This gear drives the second stage of a planetary gearhead. It is carried by a steel disc, 5 mm thick with a 9.00 mm bore, that turns it with up to 2.6 N m in either direction. From the disc's front face, three planets of 19 teeth (module 0.7, 20°) lie at 0.2 to 7.2 mm, on a 12.6 mm radius, inside a ring of 55 teeth. The output shaft's face is at 7.4 mm and holds a bronze bush, 5.05 mm bore and 7 mm deep, that can steady the gear's free end. Everything runs in grease at up to about 740 rpm. Plan on 900 a year.

The ring and planets leave 55 − 2 × 19 = 17 teeth for the sun. Each planet takes 2.6 / (3 × 0.00595) = 146 N. Contact stress is 475 × √(146 / (7 × 11.9) × 1.9) ≈ 870 MPa, more than a merely heat-treated steel should see for long, so the gear is 16MnCr5 with case-hardened teeth.

It is one solid piece: shank, teeth, journal. The shank is ground to 9.03 mm and pressed into the disc, which carries the torque without a key. The tooth roots are 10.15 mm across, so the hob runs out freely over the thinner shank and journal at either end.

The teeth start at the disc's face and are 7.2 mm long, which covers the planets fully. The journal, 4.96 mm across and 5 mm long, runs in the bush and keeps the gear from tilting when the planets share the load unevenly.

The model, in build123d:

```python
"""Sun gear."""

from functools import cache
from math import acos, cos, degrees, pi, radians, sin, tan
from build123d import *

LEAD = 0.5  # lead-in chamfer
SLIP = 0.04  # off a spigot's diameter
MODULE = 0.7
SUN_TEETH = 17
GEAR_W = 7
BACKLASH = 0.06
CARRIER_T = 5
END_PLAY = 0.2
SUN_SEAT = 9
SUN_GRIP = 0.03
JOURNAL_D = 5
JOURNAL_L = 5
SIDES = (-1, 1)


def polar(radius, angle):
    return radius * cos(radians(angle)), radius * sin(radians(angle))


def turned(point, angle):
    return tuple(Vector(*point).rotate(Axis.Z, angle))[:2]


def chamfered(section):
    """A section's corners (diameter, z) or (diameter, z, chamfer), as points (radius, z)."""
    spots, points = [Vector(c[0] / 2, c[1]) for c in section], []
    for i, corner in enumerate(section):
        ways = [(spots[j % len(spots)] - spots[i]).normalized() * corner[2] for j in (i - 1, i + 1)] if len(corner) > 2 else [Vector()]
        points += [tuple(spots[i] + way)[:2] for way in ways]
    return points


def half_section(section):
    with BuildSketch(Plane.XZ) as sketch:
        with BuildLine():
            Polyline(*chamfered(section), close=True)
        make_face()
    return sketch.sketch


def flank(teeth, radius, backlash):
    """Half the angle that a 20 degree involute tooth spans at a radius."""
    pitch, pressure = MODULE * teeth / 2, radians(20)
    there = acos(min(1, pitch * cos(pressure) / radius))
    return degrees((pi * MODULE / 2 - backlash) / (2 * pitch) + tan(pressure) - pressure - tan(there) + there)


def gear_outline(teeth, root=None, tip=None, backlash=BACKLASH):
    """A spur gear with one tooth on +x."""
    pitch = MODULE * teeth / 2
    root, tip = root or pitch - 1.25 * MODULE, tip or pitch + MODULE
    foot = max(root, pitch * cos(radians(20)))
    with BuildSketch() as sketch:
        with BuildLine():
            for middle in (360 * i / teeth for i in range(teeth)):
                spot = lambda radius, side: polar(radius, middle + side * flank(teeth, radius, backlash))
                for side in SIDES:
                    ThreePointArc(spot(foot, side), spot((foot + tip) / 2, side), spot(tip, side))
                    if foot > root:
                        Line(spot(root, side), spot(foot, side))
                ThreePointArc(spot(tip, -1), polar(tip, middle), spot(tip, 1))
                ThreePointArc(spot(root, 1), polar(root, middle + 180 / teeth), turned(spot(root, -1), 360 / teeth))
        make_face()
    return sketch.sketch


SUN_TOP = CARRIER_T + END_PLAY + GEAR_W


@cache
def make_sun_gear():
    """Its ground shank is pressed into the carrier disc, and its journal runs in the output shaft's bush.

    z = 0 is the disc's back face; its front face, from which the brief measures, is at z = 5.
    """
    with BuildPart() as sun:
        revolve(half_section([(0, 0), (SUN_SEAT + SUN_GRIP, 0, LEAD), (SUN_SEAT + SUN_GRIP, CARRIER_T), (0, CARRIER_T)]), Axis.Z)
        extrude(Plane.XY.offset(CARRIER_T) * gear_outline(SUN_TEETH), SUN_TOP - CARRIER_T, dir=(0, 0, 1))
        revolve(half_section([(0, SUN_TOP), (JOURNAL_D - SLIP, SUN_TOP), (JOURNAL_D - SLIP, SUN_TOP + JOURNAL_L, LEAD), (0, SUN_TOP + JOURNAL_L)]), Axis.Z)
    return sun.part


result = make_sun_gear()
```
